Two battery packs lie side by side on a plywood tray in a drone, and something must hold them there through a 6.3 g landing. Design that piece.

Each pack is 136 long, 44 wide and 42 high, and weighs 490 g. Their centres are 23 mm either side of the tray's centre line, so 2 mm is free between them. Take 61 N for the pair, in any direction. The packs are soft-cased: no sharp edges, and nothing hard on top. A 3 mm foam pad goes on each pack and should be squeezed by 1 mm.

Two M4 threads wait in the structure under the tray, 54 mm either side of the centre line, level with the middle of the packs. Crews change packs through a hatch above, with hex keys. Twelve a year.

One bridge over both packs does the job with two screws, and both can be reached from above. A strap would hold the packs down, but let them slide lengthwise.

At twelve a year a mould makes no sense, and the shape has stops in three directions, so it is printed in nylon powder. PA12 is tough and does not conduct.

The bridge is 24 mm wide with 2.5 mm walls. Its underside is 44 mm above the tray: pack plus pad, less the 1 mm squeeze. A 20 mm wide rail runs along the top and turns down at both ends, where it overlaps the packs by 10 mm with 0.5 mm of play. A 1.6 mm rib drops into the gap between them and keeps them apart. The feet are 6 mm thick, so that the screws bear on solid nylon. 61 N is little for this section; stiffness and handling set the walls. Left square, the edges of walls, end stops and rib could cut into the soft packs. So walls and end stops are rounded to 1 mm on the edges that face the packs, which leaves 9 mm of the end stops' overlap flat. The rib is only 1.6 mm thick, and its free edges are rounded to 0.5 mm. The squeezed pads hold the top 2 mm clear of the packs, so its edges stay square.

CAD program (CadQuery, mm):

```python
"""Battery clamp."""

import cadquery as cq

SIDES = (-1, 1)  # right, left
CLEARANCE = {3: 3.4, 4: 4.5, 5: 5.5, 6: 6.6}  # ISO 273
BATTERY = (136, 44, 42)
BATTERY_Y = 23
CLAMP_Y, CLAMP_FOOT, PAD_T, PAD_SQUEEZE = 54, 6, 3, 1
WALL_ROUND, RIB_ROUND = 1, 0.5  # radii of the edges that can touch the soft packs

length, high = BATTERY[0], BATTERY[2] + PAD_T - PAD_SQUEEZE
half = BATTERY_Y + BATTERY[1] / 2 + 0.5

top = cq.Workplane("XY", origin=(0, 0, high))
clamp = top.box(24, 2 * (half + 2.5), 2.5, centered=(True, True, False)).union(
    top.box(length + 6, 20, 2.5, centered=(True, True, False))
)

# rounded where it faces the packs, but not along the top
side = (
    cq.Workplane("XY", origin=(0, half, 0))
    .box(24, 2.5, high, centered=(True, False, False))
    .faces("<Y").edges("not >Z").fillet(WALL_ROUND)
)
stop = (
    cq.Workplane("XY", origin=(length / 2 + 0.5, 0, high - 12))
    .box(2.5, 20, 12, centered=(False, True, False))
    .faces("<X").edges("not >Z").fillet(WALL_ROUND)
)
foot = cq.Workplane("XY", origin=(0, half + 2.5, 0)).box(
    16, CLAMP_Y + 5 - (half + 2.5), CLAMP_FOOT, centered=(True, False, False)
)
for block, plane in ((side, "XZ"), (stop, "YZ"), (foot, "XZ")):
    clamp = clamp.union(block).union(block.mirror(plane))

# parts the packs
rib = (
    cq.Workplane("XY", origin=(0, 0, high - 12))
    .box(80, 1.6, 12, centered=(True, True, False))
    .edges("not >Z").fillet(RIB_ROUND)
)
holes = (
    cq.Workplane("XY")
    .pushPoints([(0, s * CLAMP_Y) for s in SIDES])
    .circle(CLEARANCE[4] / 2)
    .extrude(CLAMP_FOOT)
)

result = clamp.union(rib).cut(holes)
```
